- The bar clamps a sliding arm against the underside of a plate, and serves as the pointer for the arm's scale.
- Datum: the arm's underside, midway between two M6 screws that stand 18 mm apart along the arm.
- The arm is aluminium, with a slot 6.6 mm wide along its middle.
- The screws are of black steel, class 12.9. They come from above and reach 9.4 mm below the datum.
- Scale lines on the arm's underside start 5 mm from its centreline and run outward to 10 or 13 mm. They are read at the bar's outer end, 16 mm from the datum.
- Below the datum, a steering wheel's airbag cover leaves about 23 mm.
- The screws are loosened for every change of wheel size. The arm then slides while the bar stays on the screws.
- Load: the arm passes on a third of 20 N·m by friction.
- 120 a year.

Two loose nuts would turn in the fingers and give the scale no edge to read. One bar with both threads does neither. It is 32 mm long, so its end lies 16 mm from the middle, where the scale is read.

A width of 14 mm bridges the 6.6 mm slot with 3.7 mm of bearing on each side. It also leaves the outer part of every scale line in sight. The bar is 10 mm thick: the screws use 9.4 mm of thread, over one and a half diameters, and do not stick out below.

The threads are opened again and again, so they are in stainless steel rather than aluminium. The bar is milled and tapped on a stub of stock, which is then faced off. Its upright corners are rounded to 2.5 mm.

The part in FreeCAD (millimetres):

```python
"""Nut bar."""

import FreeCAD as App
import Part
from FreeCAD import Vector

DOWN = Vector(0, 0, -1)
ARC_SLOTS = (60, 78, 96)  # radii of three arc slots in the plate; the two screws pass through the outer two, so their difference is the screws' spacing
NOTCH_R = 2.5
NUT_BAR = (32, 14, 10)


def sunk(d, depth, places):
    """A plain or flat-bottomed hole, down from the places in use."""
    return [Part.makeCylinder(d / 2, depth, Vector(x, y, 0), DOWN) for x, y in places]


def rounded(length, width, height, r):
    box = Part.makeBox(length, width, height, Vector(-length / 2, -width / 2, -height))
    corners = [e for e in box.Edges if e.BoundBox.ZLength > height / 2]
    return box.makeFillet(r, corners)


NUT_BAR_HOLES = [(s * (ARC_SLOTS[2] - ARC_SLOTS[1]) / 2, 0) for s in (-1, 1)]

bar = rounded(*NUT_BAR, NOTCH_R)
bar = bar.cut(sunk(6, NUT_BAR[2], NUT_BAR_HOLES))

result = bar
Part.show(result)
```
